- Ballast for a flooded pool robot: two alike lie low in the hull so that it sinks and stays upright.
- Each must add at least 1.6 N under water, after its own buoyancy.
- Seats: two 8 mm bosses, 124 mm apart, each with a pilot for a 3.5 mm screw. Ribs on the hull's floor end 1 mm below the bosses' tops.
- Room: 201 mm between ribs on the side walls. The two weights sit side by side at 48 mm pitch.
- Always wet, in chlorinated water; bare hands reach in nearby.
- 100,000 a year.

I need weight in little height, in metal that can stay bare in chlorinated water. Stainless 316 does that. Plain steel would need a coating that chips at the screws.

A flat blank is the cheapest form at this volume, so I use the plan that the hull offers: 200 mm long between the side ribs and 45 mm wide, which leaves 3 mm between the two weights. At 3 mm thick the volume is 26.9 cm³, or 215 g. Less 27 g of displaced water, that is 1.8 N, above the 1.6 N asked.

Two 4.5 mm holes on 124 mm centres give a 3.5 mm screw a millimetre of play, enough for the moulded bosses to wander. The corners have 4 mm radii, and the blanks are tumbled so that no sharp edge meets a hand.

The model, in build123d:

```python
"""Trim weight."""

import math
from itertools import pairwise
from build123d import *

WEIGHT_SCREWS = (-62, 62)
WEIGHT_SIZE = (200, 45, 3)


def outline(points, radius=0.0, grow=0.0, least=0.5):
    """A polygon with round corners, grown all round; no radius falls under the least."""
    turn = math.copysign(1, sum(a[0] * b[1] - a[1] * b[0] for a, b in pairwise([*points, points[0]])))
    corners = [Vector(p) for p in points][:: int(turn)]
    normals = [(b - a).normalized().cross(Vector(0, 0, 1)) for a, b in pairwise(corners + corners[:1])]
    grown = [p + (m + n) * (grow / (1 + m.dot(n))) for p, m, n in zip(corners, normals[-1:] + normals, normals)]
    face = Face(Wire.make_polygon(grown))
    if radius:
        for p, m, n in zip(grown, normals[-1:] + normals, normals):
            face = face.fillet_2d(max(radius + math.copysign(1, m.cross(n).Z) * grow, least), [face.vertices().sort_by_distance(p)[0]])
    return face


def box_points(x0, x1, y0, y1):
    return [(x0, y0), (x1, y0), (x1, y1), (x0, y1)]


def centred(wide, long):
    return box_points(-wide / 2, wide / 2, -long / 2, long / 2)


def plate(corners, radius, holes, thick):
    """A flat piece; holes are (diameter, place)."""
    with BuildPart() as part:
        with BuildSketch():
            add(outline(corners, radius))
            for d, at in holes:
                with Locations(at):
                    Circle(d / 2, mode=Mode.SUBTRACT)
        extrude(amount=thick)
    return part.part


TRIM_WEIGHT = centred(*WEIGHT_SIZE[:2]), 4, [(4.5, (x, 0)) for x in WEIGHT_SCREWS], WEIGHT_SIZE[2]

result = plate(*TRIM_WEIGHT)
```
